- Task: the straight link between the shoulder and elbow joints of a sanding robot's arm.
- Ends: two facing sockets in cast aluminium, 100.1 mm in bore and 17 mm deep, with their mouths 436 mm apart. The shoulder socket's mouth is the datum.
- Each socket has eight radial M6 countersunk screws, evenly spaced, and one 4 mm dowel midway between two of them, all 9 mm inside its mouth.
- A dust hose is carried on two M5 posts, at 76 and 236 mm from the datum, a quarter turn clockwise from the dowels, seen from the shoulder.
- Three leads of up to 2.9 mm run inside.
- Worst moment: 484 N m in work, and for an instant up to 892 N m in an emergency stop, bending or twisting. Sag counts, since the tool hangs about a metre further out.
- The arm wears a fabric sleeve against dust.
- Required: 100 a year.

Stiffness at low weight calls for a large thin tube, and the sockets nearly fix its diameter. I take 6061 tube of 102 mm with a 7 mm wall and saw it to 470 mm, which is 436 mm plus two sockets.

Only the ends are turned, to 100.05 mm over 17.5 mm, so the tube bottoms in the socket while its shoulder stays 0.5 mm clear. The 0.05 mm play takes retaining compound. Screws and dowel back up the bond.

The turned ends are the weakest section. There the 892 N m of an emergency stop gives 23 MPa in the full ring, and under 30 MPa with the holes taken out. The holes' edges see about three times that, still far below the 240 MPa at which 6061-T6 yields. Sag is reckoned at the 484 N m of work. Between the joints the tube bends by 484 N m x 0.47 m / (69 GPa x 2.37 x 10⁻⁶ m⁴) = 0.0014 rad, or 1.4 mm a metre further out. Two M5 threads in the wall hold the hose posts. Anodising finishes it.

The model, in CadQuery:

```python
"""Upper arm tube. z starts at its shoulder end, 17 inside the socket's mouth that is the datum, and runs toward the elbow."""

import cadquery as cq

LARGE_SOCKET = 100
LARGE_BRANCH = 94
MEDIUM_BRANCH = 80
SOCKET_DEEP = 17
SOCKET_ROW = 9
SLIP = 0.1
SOCKET_SCREW = 6
SOCKET_PIN = (4, 12)
GLUE_PLAY = 0.05
UPPER_ARM = 610
UPPER_WALL = 7
TUBE_STOCK = 2
POST_XS = (170, 330)
KEYED_PLAY = 0.02


def make_link_tube(socket, wall, length):
    """Its ends are turned to the sockets, in which they are bonded, pinned and screwed."""
    d, end, row, turn = socket + TUBE_STOCK, socket + SLIP - GLUE_PLAY, SOCKET_DEEP - SOCKET_ROW, SOCKET_DEEP + 0.5
    bore_r = d / 2 - wall
    tube = (
        cq.Workplane("XZ")
        .polyline([
            (bore_r, 0), (end / 2 - 1, 0), (end / 2, 1), (end / 2, turn), (d / 2, turn),
            (d / 2, length - turn), (end / 2, length - turn), (end / 2, length - 1), (end / 2 - 1, length), (bore_r, length),
        ])
        .close()
        .revolve(360, (0, 0, 0), (0, 1, 0))
    )
    rows = [(0, row), (0, length - row)]

    # Eight screws round each end, drilled as opposite pairs
    drill = cq.Workplane("YZ").pushPoints(rows).circle(SOCKET_SCREW / 2).extrude(d, both=True)
    for k in range(4):
        tube = tube.cut(drill.rotate((0, 0, 0), (0, 0, 1), 22.5 + 45 * k))

    # The dowel that clocks a spigot or tube in its socket, and takes the play out of the screws
    pins = cq.Workplane("XZ").pushPoints(rows).circle((SOCKET_PIN[0] + KEYED_PLAY) / 2).extrude(-d)
    return tube.cut(pins)


tube = make_link_tube(LARGE_SOCKET, UPPER_WALL, UPPER_ARM - LARGE_BRANCH - MEDIUM_BRANCH + 2 * SOCKET_DEEP)

# Post holes through the -x wall
posts = (
    cq.Workplane("YZ")
    .pushPoints([(0, x - LARGE_BRANCH + SOCKET_DEEP) for x in POST_XS])
    .circle(5 / 2)
    .extrude(-LARGE_SOCKET)
)

result = tube.cut(posts)
```
